Please design the piece that joins a customer's servo motor to our gearhead. Distances run from its front face towards the motor.

In front, a neck 75.98 mm across enters by 8.5 mm and carries an O-ring. Its end has four M5 threads on a 64 mm circle at 45°. Behind sits the motor: spigot 95 mm across and 5 mm high, four M8 screws on a 130 mm circle at 45°, up to 8 kg centred 100 mm behind its flange. Its flange must stand 35.5 mm from the datum to suit the shaft's depth.

Between them a clamping collar, 50.4 mm across over its screw's head, spins from 14.5 to 28.5 mm. The piece must pass over it. The collar's M5 screw lies at 21.5 mm, 17 mm to one side of the axis, and a 4 mm key must reach it from above with the motor in place. Dust and splashes stay out. Torque is 3.4 N m. Stay within 130 mm square. Yearly need: 400.

A square block suits the motor's corner screws, so it is milled from 6061-T6 plate, 113 mm square, with both pilots bored, and anodised. The second set-up is zeroed in a bore cut together with the neck's seat, which keeps the motor in line.

A 5 mm web sits on the neck's end and takes four M5 screws. The motor's weight acts about 127 mm behind that joint, so it makes 10 N m, or some 110 N a screw. The web's 54 mm bore passes over the collar and its screw's head with 1.8 mm to spare. Behind it a 76 mm cavity gives room for the screw heads.

The motor's recess is 6 mm deep for its 5 mm spigot. The face around it has no groove for a seal, so the motor's flange is bedded on flange sealant. The sealant must form an unbroken ring inside the four screws, as their holes run through to the front. The M8 threads are 18 mm deep, over twice their diameter, as aluminium needs.

An M10 hole in the top face stands right over the collar's screw. Its 8.5 mm drilling lets the key through, and a plug closes it. The front face gets no holes of its own. Nothing in this gearhead would go into them, and a ring of eight would cost 3200 drillings a year.

The part in CadQuery (millimetres):

```python
"""Motor adapter."""

import cadquery as cq

EDGE = 0.4
LEAD_IN = 0.8
MOUTH = 0.3  # of holes and small pieces
PITCH = {4: 0.7, 5: 0.8, 8: 1.25, 10: 1.5, 12: 1.75}
CLEARANCE = {5: 5.5, 8: 9}
SEAL_W = 7
SQUARE, CORNER_R, CORNERS, CORNER_ANGLE = 113, 6, 4, 45
NECK_D = 76
ADAPTER_AT = 138
IN_SEAL_AT = 139.5
NECK_END = IN_SEAL_AT + SEAL_W
NECK_SPIGOT = NECK_END - ADAPTER_AT
ADAPTER_L = 35.5
MOTOR_PCD, MOTOR_HOLE_D = 130, 6
MOTOR_PILOT_D, MOTOR_PILOT_DEPTH, MOTOR_M, MOTOR_THREAD = 95, 6, 8, 18  # 110 frame servo flange: spigot 95, four M8
ADAPTER_BORE, ADAPTER_WEB, ADAPTER_CAVITY_D = 54, 5, 76  # the bore passes over the collar
ADAPTER_FLOOR = NECK_SPIGOT + ADAPTER_WEB
ADAPTER_PCD = 64
ADAPTER_SCREWS = 4
ADAPTER_M = 5
ACCESS_M = 10
ACCESS_THREAD = 12
HUB_END = 166.5
COLLAR_W = 14
COLLAR_AT = HUB_END - COLLAR_W
COLLAR_OFFSET = 17
ACCESS_Z = COLLAR_AT + COLLAR_W / 2 - ADAPTER_AT


def turned(*corners):
    """A turned piece, from the corners of its half section given as (diameter, z)."""
    section = cq.Workplane("XZ").polyline([(d / 2, z) for d, z in corners]).close()
    return section.revolve(360, (0, 0, 0), (0, 1, 0))


def tap_drill(m):
    return round(m - PITCH[m], 1)


def drilled_depth(m, thread):
    return thread + 3 * PITCH[m]


def tapped_hole(m, thread):
    """A blind thread and its deeper tap drill, down from the origin."""
    drill, depth = tap_drill(m), drilled_depth(m, thread)
    return turned((0, 0), (m + 2 * MOUTH, 0), (m, -MOUTH), (m, -thread),
                  (drill, -thread), (drill, -depth), (0, -depth))


pilot_floor = ADAPTER_L - MOTOR_PILOT_DEPTH
top = cq.Workplane("XY", origin=(0, 0, ADAPTER_L))
floor = cq.Workplane("XY", origin=(0, 0, ADAPTER_FLOOR))

adapter = (
    cq.Workplane("XY")
    .box(SQUARE, SQUARE, ADAPTER_L, centered=(True, True, False))
    .edges("|Z").fillet(CORNER_R)
    .faces("<Z or >Z").edges().chamfer(EDGE)
)

# Seat for the neck, room for the collar and the motor's pilot
adapter = adapter.cut(
    turned((0, 0), (NECK_D + 2 * LEAD_IN, 0), (NECK_D, LEAD_IN), (NECK_D, NECK_SPIGOT),
           (ADAPTER_BORE, NECK_SPIGOT), (ADAPTER_BORE, ADAPTER_FLOOR),
           (ADAPTER_CAVITY_D, ADAPTER_FLOOR), (ADAPTER_CAVITY_D, pilot_floor), (MOTOR_PILOT_D, pilot_floor),
           (MOTOR_PILOT_D, ADAPTER_L - EDGE), (MOTOR_PILOT_D + 2 * EDGE, ADAPTER_L), (0, ADAPTER_L))
)

motor_thread = tapped_hole(MOTOR_M, MOTOR_THREAD).val()
adapter = (
    adapter.copyWorkplane(top)
    .polarArray(MOTOR_PCD / 2, CORNER_ANGLE, 360, CORNERS)
    .hole(MOTOR_HOLE_D)
    .cut(
        top.polarArray(MOTOR_PCD / 2, CORNER_ANGLE, 360, CORNERS)
        .eachpoint(lambda loc: motor_thread.moved(loc), True)
    )
    .copyWorkplane(floor)
    .polarArray(ADAPTER_PCD / 2, CORNER_ANGLE, 360, ADAPTER_SCREWS)
    .hole(CLEARANCE[ADAPTER_M], ADAPTER_WEB)
)

# The key reaches the collar's screw from above
access_thread = (
    tapped_hole(ACCESS_M, ACCESS_THREAD)
    .rotate((0, 0, 0), (1, 0, 0), -90)
    .translate((COLLAR_OFFSET, SQUARE / 2, ACCESS_Z))
)
access_drill = (
    cq.Workplane("XZ", origin=(COLLAR_OFFSET, 0, ACCESS_Z))
    .circle(tap_drill(ACCESS_M) / 2)
    .extrude(-SQUARE / 2)
)
adapter = adapter.cut(access_thread).cut(access_drill)

result = adapter
```
